This is the scrubbing surface for the right half of a pool cleaner's front brush. It turns at 90 rpm and carries up to 0.3 N m, on tile, liner or concrete in chlorinated water.

It goes on a rigid core 42 mm across. From the core's inner end, the core's full diameter begins at 7 and ends at a 48 mm collar at 131.5. Two opposite keys, 3 wide and 1.4 high, run along it; the sleeve is pushed on toward the collar. A fixed plate stands 0.5 beyond the inner end.

The floor lies 41 below the axis and should be wiped with light pressure. The tunnel overhead has a radius of 45, centred 1 above the axis. Keep the unbrushed strip at the plate narrow. 30,000 a year.

To grip without glue, the sleeve is moulded in TPE with a 39.5 mm bore and stretched by 6 % over the 42 mm core. Two keyways carry the torque: 0.3 N m at about 21.7 mm is 14 N. A flared mouth at the collar end starts it on the core.

The tube is 48 mm outside. Twenty-two rows of fins, 1.6 mm thick at the root and 1.2 mm at the tip, reach a radius of 41.2 mm as moulded. Stretching pushes them out to about 42.2, so the floor bends them by 1.2 mm, and the tunnel still clears them.

Gaps of 9.5 mm break the rows into shorter, softer fins. Each row's gap is shifted 2 mm from the last, so it winds round at a lead of 44 mm, and other rows wipe what one row misses.

At the inner end the fins run 3.5 mm past the tube, to narrow the unbrushed strip at the plate.

CAD program (build123d, mm):

```python
"""Right brush sleeve."""

import math
from build123d import *

BRUSH_R = 41.2
BRUSH_L = 131
CORE_D = 42
SLEEVE_BORE = 39.5
SLEEVE_D = 48
FIN_ROWS = 22
FIN_T = 1.6
FIN_LEAD = 44
FIN_GAP = 9.5
FIN_START = 20
Y = Vector(0, 1, 0)
Z = Vector(0, 0, 1)


def tan(degrees):
    return math.tan(math.radians(degrees))


def slab(x0, x1, y0, y1, z0, z1):
    return Solid.make_box(abs(x1 - x0), abs(y1 - y0), abs(z1 - z0), Plane((min(x0, x1), min(y0, y1), min(z0, z1))))


def rod(at, way, d, length, draft=0.0):
    """A round boss, pin or hole from a point; it narrows by its draft on the way."""
    plane = Plane(at, z_dir=way)
    return Solid.make_cone(d / 2, d / 2 - length * tan(draft), length, plane) if draft else Solid.make_cylinder(d / 2, length, plane)


def oblong(x0, x1, y0, y1, r, z, grow=0.0):
    """A rectangle with round corners at a height."""
    face = Face.make_rect(abs(x1 - x0) + 2 * grow, abs(y1 - y0) + 2 * grow, Plane(((x0 + x1) / 2, (y0 + y1) / 2, z)))
    return (face.fillet_2d(r + grow, face.vertices()) if r else face).outer_wire()


def pad(x0, x1, y0, y1, z0, z1, r=0.0, draft=0.0):
    """A block, rib or pocket from z0 to z1; it narrows by its draft on the way."""
    if not draft:
        return Solid.extrude(Face(oblong(x0, x1, y0, y1, r, z0)), Z * (z1 - z0))
    return Solid.make_loft([oblong(x0, x1, y0, y1, r, z0), oblong(x0, x1, y0, y1, r, z1, -abs(z1 - z0) * tan(draft))], ruled=True)


def outline(points, plane=Plane.XY):
    """A closed outline through (u, v), or (u, v, r) where the corner is round."""
    spots = [plane.from_local_coords(Vector(*p[:2])) for p in points]
    face = Face(Wire.make_polygon(spots))
    for spot, p in zip(spots, points):
        if len(p) > 2:
            face = face.fillet_2d(p[2], [min(face.vertices(), key=lambda v: (Vector(v) - spot).length)])
    return face.outer_wire()


def ahead(y):
    """The plane of a front view (x, z) at y."""
    return Plane.XZ.offset(-y)


def prism(wire, way):
    return Solid.extrude(Face(wire), way)


fins, taper = [], Rot(0, 90, 0) * pad(-BRUSH_L - 5, 5, -FIN_T / 2, FIN_T / 2, SLEEVE_D / 2 - 1.5, BRUSH_R + 1, draft=0.6)
for row in range(FIN_ROWS):
    for k in range(-1, 5):
        gap = FIN_START + FIN_LEAD * (k - row / FIN_ROWS)
        z0, z1 = max(gap + FIN_GAP / 2, 0), min(gap + FIN_LEAD - FIN_GAP / 2, BRUSH_L)
        if z1 - z0 > 5:
            side = outline([(SLEEVE_D / 2 - 1, z0), (BRUSH_R, z0, 2), (BRUSH_R, z1, 2), (SLEEVE_D / 2 - 1, z1)], ahead(-FIN_T / 2))
            fins.append(Rot(0, 0, 360 * row / FIN_ROWS) * (prism(side, Y * FIN_T) & taper))
with BuildPart() as part:
    add(rod((0, 0, 3.5), Z, SLEEVE_D, BRUSH_L - 3.5))
    add(fins)
    add([rod((0, 0, 0), Z, SLEEVE_BORE, BRUSH_L), slab(-CORE_D / 2 - 1.5, CORE_D / 2 + 1.5, -1.6, 1.6, 0, BRUSH_L)], mode=Mode.SUBTRACT)  # it is stretched over the core, on a cushion of air
    add(rod((0, 0, BRUSH_L), -Z, CORE_D + 0.3, 4, 20), mode=Mode.SUBTRACT)  # its lead-in

result = part.part
```
